We need the deck of a small solar rover, 20,000 a year. It ties the frame together and carries a hand's 20 N. Datum: deck centre, x left, y rearward.

- Side plates: inner faces at x = ±23, 3 mm thick, each with slots 10.7 × 3.1 mm at y = ±23.
- Wing brackets: tabs 8 × 3 mm, long side across, at x = ±16, y = ±4.5.
- Motor hangers: the same size of tab at x = 0, y = -8.1 and 20.9.
- Motor: can 24.4 mm across and 12.3 long, lying across at y = 5.8, axis 7 mm below the deck's underside. A pad pushes it forward; the deck must locate it, together with a like window in the cradle floor, whose top lies 6 mm below the axis. Its leads come up at the right rear.
- Mast: two 3 mm plates meeting at y = -25.5, with 11 mm feet centred at x = -1 (front) and +1 (rear), and a 3 mm gusset with a 15 mm foot along y. No glue, no play.

Dry use.

Most neighbours arrive as 3 mm tabs, so a flat 3 mm plywood plate, 46 × 72 mm, does the job. Laser cutting lets the slots follow each batch's thickness.

Four edge tabs, 10.5 mm wide, enter the side plates. They are 2.7 mm long, so a screw head bears on the side plate and not on the tab, and each has a 1.6 mm slit for a 2.2 mm screw. Bracket and hanger slots are 8.2 × 3.1 mm, for easy entry.

The motor window is 12.6 mm wide, 0.3 more than the can. At the deck's underside the can is √(12.2² - 7²) = 10 mm to each side of its axis, so the front edge lies at y = -4.2 and touches it there. The rear edge has 0.2 mm of play. A 3.5 × 6 mm notch at the right rear passes the leads.

The mast and gusset slots are cut 0.08 mm tight, so those feet hold by pressing.

CAD program (CadQuery, mm):

```python
"""Deck."""

from math import sqrt
import cadquery as cq

PLY = 3  # basswood plywood, one sheet for every wooden piece; the slots follow the thickness of each batch
SLOT_PLAY, TAB_PLAY = 0.1, 0.2  # across the sheet, and along the tab
SLOT_W = PLY + SLOT_PLAY
TAB = 8  # tabs of the brackets and hangers
TAB_SHORT = 0.3  # a screwed tab ends within its slot, so that the head bears on the slotted plate
SCREW_L = 6
SLIT_W, SLIT_L = 1.6, SCREW_L + 0.5
CORNER_R = 1.5
TAB_LEAD = 0.4  # the corners of tabs are cut back as a lead-in
DECK_W, DECK_L = 46, 72  # the outline is the same at both ends; the slots are not
DECK_TOP = 41.3
DECK_UNDER = DECK_TOP - PLY
SIDE_TAB, SIDE_TAB_Y = 10.5, 23
MAST_Y = -25.5  # the face between its two plates
MAST_TAB, GUSSET_TAB = 11, 15
MAST_TAB_OFFSET = 1  # the two feet are staggered, so that the deck grips each on all four sides
TAB_PRESS = 0.08  # the slots for the mast and the gusset are tight by this, both ways; a trial slot in each batch of sheet sets it
BRACKET_X = 16
BRACKET_GAP = 6
BRACKET_Y = (BRACKET_GAP + PLY) / 2
WHEEL_D = 34.6
AXLE_Z = WHEEL_D / 2
MODULE = 0.5
GEAR_TEETH, PINION_TEETH, PINION_SHIFT = 50, 10, 0.3
CENTRES = MODULE * ((GEAR_TEETH + PINION_TEETH) / 2 + PINION_SHIFT)
MOTOR_D = 24.4
MOTOR_L = 12.3
MOTOR_Y = 5.8
MOTOR_Z = AXLE_Z + sqrt(CENTRES**2 - MOTOR_Y**2)
MOTOR_PAD_T = 2
MOTOR_PAD_SQUEEZE = 0.6
MOTOR_PLAY = 0.2  # to the front hanger and to the rear edges of the windows
MOTOR_PAD_Y = MOTOR_Y + MOTOR_D / 2 - MOTOR_PAD_SQUEEZE + MOTOR_PAD_T  # the face of the rear hanger
HANGER_YS = [MOTOR_Y - MOTOR_D / 2 - MOTOR_PLAY - PLY / 2, MOTOR_PAD_Y + PLY / 2]
MOTOR_WINDOW_W = MOTOR_L + 0.3
LEAD_NOTCH_W, LEAD_NOTCH_L = 3.5, 6  # the motor's leads come up through it


def motor_window(edge_z):
    """Front edge and length of the window whose front edge touches the motor's can at this height."""
    half = sqrt((MOTOR_D / 2) ** 2 - (edge_z - MOTOR_Z) ** 2)
    return MOTOR_Y - half, 2 * half + MOTOR_PLAY


window_y, window_l = motor_window(DECK_UNDER)

# each strip runs across the deck and ends in a tab on either side
tabs = (
    cq.Workplane("XY")
    .pushPoints([(0, -SIDE_TAB_Y), (0, SIDE_TAB_Y)])
    .rect(DECK_W + 2 * (PLY - TAB_SHORT), SIDE_TAB)
    .extrude(PLY)
    .edges("|Z")
    .chamfer(TAB_LEAD)
)

deck = (
    cq.Workplane("XY")
    .rect(DECK_W, DECK_L)
    .extrude(PLY)
    .edges("|Z")
    .fillet(CORNER_R)
    .union(tabs)
    # slits that the screws cut into
    .rarray(DECK_W + 2 * PLY - SLIT_L, 2 * SIDE_TAB_Y, 2, 2)
    .rect(SLIT_L, SLIT_W)
    .cutBlind(PLY)
    # brackets
    .rarray(2 * BRACKET_X, 2 * BRACKET_Y, 2, 2)
    .rect(TAB + TAB_PLAY, SLOT_W)
    .cutBlind(PLY)
    # hangers
    .pushPoints([(0, y) for y in HANGER_YS])
    .rect(TAB + TAB_PLAY, SLOT_W)
    .cutBlind(PLY)
    # motor window and lead notch
    .pushPoints([(0, window_y + window_l / 2)])
    .rect(MOTOR_WINDOW_W, window_l)
    .cutBlind(PLY)
    .pushPoints([(-(MOTOR_WINDOW_W + LEAD_NOTCH_W) / 2, window_y + window_l - LEAD_NOTCH_L / 2)])
    .rect(LEAD_NOTCH_W, LEAD_NOTCH_L)
    .cutBlind(PLY)
)

# mast and gusset
for way in (-1, 1):
    deck = (
        deck.pushPoints([(way * MAST_TAB_OFFSET, MAST_Y + way * (PLY - TAB_PRESS / 2) / 2)])
        .rect(MAST_TAB - TAB_PRESS, PLY - TAB_PRESS / 2)
        .cutBlind(PLY)
    )
deck = deck.pushPoints([(0, MAST_Y)]).rect(PLY - TAB_PRESS, GUSSET_TAB - TAB_PRESS).cutBlind(PLY)

result = deck
```
